- Closes one side of a transporter's cabin, and carries a door, a charging inlet and an air grille.
- Datum: the rear wall's front face and the cabin's underside. Positions are given forward, then up.
- Door hinges: two barrels, 20 diameter and 120 long, on an upright axis at 1,118, 2 inside the wall's outer face; middles at 137 and 440. The lower half of each barrel is welded to the wall, the upper half turns with the door. The door weighs about 18 kg and swings 170°.
- Charging inlet at 918 / 390: body 120 × 90 with corners of 5, 70 deep; two M6 screws 150 apart, 76 above its middle.
- Grille at 570 / 260: needs an opening of at least 180 × 140; four M6 screws on 215 × 175.
- The hood stands on the top edge at 560.
- Inside, 42 mm is free before the charger's foot, which stands between 182 and 458, behind the inlet.
- Indoors, with some rain. 12 a year.

One flat plate does the whole job, so it is cut from 10 mm S355 with every opening made in the same pass, then welded into the cabin and painted with it.

The thickness suits the screws: an M6 thread through 10 mm has ten turns, so grille and inlet need no nuts behind the wall. It also gives the hinge barrels a solid edge to be welded to. That front edge stops at 1,107, which leaves 1 mm to the barrels. Their upper halves turn with the door, and paint on both faces would fill a gap of 0.1 mm. At the lower halves the weld bridges the 1 mm. The door's edge needs the same 1 mm to the lower halves, which stand still while it turns; this is asked of the door's designer. The door's pull is small: 18 kg at about 0.4 m is 70 N m, or some 230 N at each hinge.

The inlet's opening is 121 × 91, half a millimetre clear all round, with corners of 5. The grille's opening is 190 × 150 with corners of 10, inside its screw pattern. The plate is 560 high, up to the hood.

The part in FreeCAD (millimetres):

```python
"""Near side wall. With the opening for the charging inlet.

The origin lies on the brief's datum, midway through the plate: X points to the rear, so forward is -X; Y points up and Z outward.
The truck's stations, such as INLET_X and INLET_Z, count rearward from its nose and up from the floor.
"""

import FreeCAD as App
import Part
from FreeCAD import Vector

FLOOR_GAP = 30
BODY_TOP = 590  # seam between lower body and hood
CABIN_L = 1450
SIDES = (-1, 1)  # near, far
WEB = 20
LIGHT = 10
REAR_WALL_X = CABIN_L - WEB  # its front face
HINGE_X = 312
HINGE_D = 20
HINGE_ROOM = HINGE_D / 2 + 1  # from the axis to the plates' edges; paint doesn't fill the gap
GRILLE_X = 860
GRILLE_Z = 290
GRILLE_SCREWS = (215, 175)
GRILLE_OPENING = (190, 150)
INLET_X = 512
INLET_Z = 420
INLET_BODY = (120, 90, 70)
INLET_SCREWS, INLET_SCREW_Z = 150, 76


def corners_of(size):
    return [(a * size[0] / 2, b * size[1] / 2) for a in SIDES for b in SIDES]


def pair_of(pitch):
    return [(side * pitch / 2, 0) for side in SIDES]


def opening(x, y, width, height, radius):
    """A cutter with rounded corners, centred on (x, y)."""
    box = Part.makeBox(width, height, 2 * LIGHT, Vector(x - width / 2, y - height / 2, -LIGHT))
    return box.makeFillet(radius, [e for e in box.Edges if e.BoundBox.ZLength > LIGHT])


def screw_hole(x, y):
    return Part.makeCylinder(6 / 2, 2 * LIGHT, Vector(x, y, -LIGHT))


def side_wall():
    length = REAR_WALL_X - HINGE_X - HINGE_ROOM
    plate = Part.makeBox(length, BODY_TOP - FLOOR_GAP, LIGHT, Vector(-length, 0, -LIGHT / 2))
    x, y = GRILLE_X - REAR_WALL_X, GRILLE_Z - FLOOR_GAP
    cutters = [opening(x, y, *GRILLE_OPENING, 10)]
    cutters += [screw_hole(x + dx, y + dy) for dx, dy in corners_of(GRILLE_SCREWS)]
    return plate.cut(cutters)


x, y = INLET_X - REAR_WALL_X, INLET_Z - FLOOR_GAP
cutters = [opening(x, y, INLET_BODY[0] + 1, INLET_BODY[1] + 1, 5)]
cutters += [screw_hole(x + dx, y + INLET_SCREW_Z) for dx, _ in pair_of(INLET_SCREWS)]
wall = side_wall().cut(cutters)

result = wall
Part.show(result)
```
